- 4,000 a year, outdoors. This frame holds the keys, lamps and stop button of a robotic mower.
- Datum: middle of the face; x rearward, z out of the face. In use the face slopes down 8° to the rear.
- Lid seat at z −12.35: x −66 to 59, y ±41, plus a tongue ±13 to x 69. A 2 mm foam gasket lies on it and wants a third of squeeze. Lid holes at (−49, ±28), (49.5, ±28).
- Rubber mat 108 × 72 × 1, flush with the face. Key stems at (1.5, ±22.7), (32, ±22.7); 3 mm light pipes at (9, ±8), (25, 0).
- Stop button 34 across at x −18. Travel 2.2; the mat dips with it. Its flange, at z −8, needs a stop. A 150 N push ends on the circuit board.
- Board face at z −13.5, holes at (−31, ±23), (17, ±23).
- Two 2.5 mm rain pins face rearward at x 69, y ±3.7, z −7.

The housing carries many small features in one piece and stands in the sun, so it is moulded in ASA with 2.4 mm walls; under the mat's recess the floor is 1.4 mm.

The button runs in a bore of 34.3 mm, 0.3 wider than itself, whose lower end stops the flange. Above it a dish 43 mm across gives the mat room to dip. The mat lies in a recess 1 mm deep. Two notches in the rear rim, 1.6 wide and 0.8 deep, drain the face at its lower edge.

The foot ends at z −11. Four bosses go on to the lid at z −12.35, so they, not the screws' torque, set the gasket at 1.35 mm.

Four more bosses hold the board. At 150 N the front pair takes 150 × 35/48 = 109 N, about 55 N on each 2.9 mm screw; their hold is to be tested, and with it the 1.4 mm floor on which these bosses stand.

A low block behind the face carries the two rain pins in 2.6 mm holes, cored by a slide.

The part in CadQuery (millimetres):

```python
"""Keypad housing."""

import math
import cadquery as cq

DRAFT = math.tan(math.radians(0.6))
SKIN = 3  # depth to which the key and lamp holes are cut, right through the face
KEYPAD_WALL = 2.4
PILOT = {2.9: 2.3, 3.5: 2.8, 4.2: 3.4}
BOSS = {2.9: 6, 3.5: 7, 4.2: 8.4}
KEYPAD_PLAN = [(-59, 41, 14), (59, 41, 14)]
KEYPAD_DEPTH = 11
KEYPAD_BEVEL = 7
KEYPAD_GASKET = 1.35
NUB_PLAN, NUB_Z = [(50, 13.5, 1), (69, 13, 4)], -3
BEZEL_DRAIN_Y, BEZEL_DRAIN = 27, (1.6, 0.8)  # two notches in the lower edge; width, depth
ELECTRODE_Y = 3.7
ELECTRODE_Z = -7
ELECTRODE_D = 2.5
MAT_IN = 5
MAT_T = 1
KEYS, KEY_D = [(1.5, 22.7), (32, 22.7)], 17
LAMPS, LAMP_D = [(9, 8), (25, 0)], 3
STOP_X = -18
STOP_D = 34
STOP_TRAVEL = 2.2
STOP_FLANGE_Z = -8
STOP_DISH_D = 43
KEYPAD_SCREWS = [(-49, 28), (49.5, 28)]
KEY_BOARD_Z = -13.5
KEY_BOARD_SCREWS = [(-31, 23), (17, 23)]
SIDES = (-1, 1)  # left, right


def both(points):
    """The points and their mirror images across the centre line."""
    return [(x, y * side) for x, y in points for side in (SIDES if y else (1,))]


def keypad_plan(z, inset, front=0):
    """The rounded plan of the keypad at z, drawn in by inset all round, and further on the front edge."""
    (x0, y, radius), (x1, _, _) = KEYPAD_PLAN
    x0, x1 = x0 + inset + front, x1 - inset
    return (
        cq.Sketch()
        .rect(x1 - x0, 2 * (y - inset))
        .vertices()
        .fillet(radius - inset)
        .moved(cq.Location(((x0 + x1) / 2, 0, z)))
    )


def nub_plan(z, inset):
    """The plan of the nub at z, drawn in by inset; its square end is buried in the keypad."""
    (x0, y0, _), (x1, y1, radius) = NUB_PLAN
    y1 += inset * (y0 - y1) / (x1 - x0) - inset
    x1, y0 = x1 - inset, y0 - inset
    return (
        cq.Sketch()
        .polygon([(x0, y0), (x1, y1), (x1, -y1), (x0, -y0), (x0, y0)])
        .vertices(">X")
        .fillet(radius - inset)
        .moved(cq.Location((0, 0, z)))
    )


def turned(*profile):
    """A body of revolution about z, from points (radius, z)."""
    return cq.Workplane("XZ").polyline(profile).close().revolve(360, (0, 0, 0), (0, 1, 0))


def post(d, root, tip):
    """A drafted boss or core pin that is d across at its tip."""
    return turned((0, root), (d / 2 + abs(tip - root) * DRAFT, root), (d / 2, tip), (0, tip))


def pilot(size, mouth, floor):
    """The cored hole for a thread-forming screw, with its lead-in."""
    way, r = math.copysign(1, floor - mouth), PILOT[size] / 2
    return turned(
        (0, mouth),
        (r + 0.5, mouth),
        (r, mouth + 0.5 * way),
        (r - (abs(floor - mouth) - 0.5) * DRAFT * 0.9, floor),
        (0, floor),
    )


def keypad_form(inset, bottom=-KEYPAD_DEPTH):
    rake = KEYPAD_BEVEL / KEYPAD_DEPTH
    form = (
        cq.Workplane()
        .placeSketch(
            keypad_plan(bottom, inset, (bottom + inset * 0.3) * rake),
            keypad_plan(-inset, inset + 0.3, -inset * 0.7 * rake),
        )
        .loft(ruled=True)
    )
    if not inset:
        form = form.faces(">Z").edges().fillet(2.5)
    nub = (
        cq.Workplane()
        .placeSketch(nub_plan(bottom, inset), nub_plan(NUB_Z - inset, inset + 0.1))
        .loft(ruled=True)
    )
    form = form.union(nub)
    if not inset:
        nub_top = cq.selectors.BoxSelector(
            (KEYPAD_PLAN[-1][0] + 1, -20, NUB_Z - 0.1), (80, 20, NUB_Z + 0.1)
        )
        form = form.edges(nub_top).fillet(1.2)
    return form


r, dish, low = STOP_D / 2 + 0.15, STOP_DISH_D / 2, -MAT_T - STOP_TRAVEL

housing = keypad_form(0).cut(keypad_form(KEYPAD_WALL, -KEYPAD_DEPTH - 1))
housing = housing.cut(
    cq.Workplane().placeSketch(keypad_plan(0, MAT_IN - 0.2)).extrude(-MAT_T)
)

width, depth = BEZEL_DRAIN
spread = 2 * (depth + 1) * DRAFT
drain = (
    cq.Workplane("XY", origin=(KEYPAD_PLAN[-1][0] + (1 - MAT_IN) / 2, BEZEL_DRAIN_Y, 1))
    .rect(MAT_IN + 1 + spread, width + spread)
    .workplane(offset=-depth - 1)
    .rect(MAT_IN + 1, width)
    .loft(ruled=True)
)
housing = housing.cut(drain).cut(drain.mirror("XZ"))

# Guide of the stop button, under a dish into which the mat flexes
guide = turned(
    (0, -MAT_T - 0.5),
    (dish + 1.6, -MAT_T - 0.5),
    (dish + 1.5, -2.6),
    (r + 2, low - 1.8),
    (r + 1.9, STOP_FLANGE_Z),
    (0, STOP_FLANGE_Z),
)
bore = turned(
    (0, STOP_FLANGE_Z),
    (r + 0.5, STOP_FLANGE_Z),
    (r + 0.05, STOP_FLANGE_Z + 1),
    (r, low),
    (dish, -MAT_T),
    (0, -MAT_T),
)
housing = housing.union(guide.translate((STOP_X, 0, 0))).cut(bore.translate((STOP_X, 0, 0)))

for d, places in ((KEY_D - 5, KEYS), (LAMP_D + 0.1, LAMPS)):
    housing = housing.cut(
        cq.Workplane().pushPoints(both(places)).circle(d / 2).extrude(-SKIN)
    )

for size, tip, places in (
    (3.5, -KEYPAD_DEPTH - KEYPAD_GASKET, KEYPAD_SCREWS),
    (2.9, KEY_BOARD_Z, KEY_BOARD_SCREWS),
):  # the outer four bosses set the gasket's squeeze
    boss, core = post(BOSS[size], -MAT_T - 0.5, tip), pilot(size, tip, -2.2)
    for x, y in both(places):
        housing = housing.union(boss.translate((x, y, 0))).cut(core.translate((x, y, 0)))

electrodes = (
    cq.Workplane("YZ", origin=(NUB_PLAN[-1][0] + 1, 0, ELECTRODE_Z))
    .pushPoints([(side * ELECTRODE_Y, 0) for side in SIDES])
    .circle((ELECTRODE_D + 0.1) / 2)
    .extrude(-4)
)
housing = housing.cut(electrodes)

result = housing
```
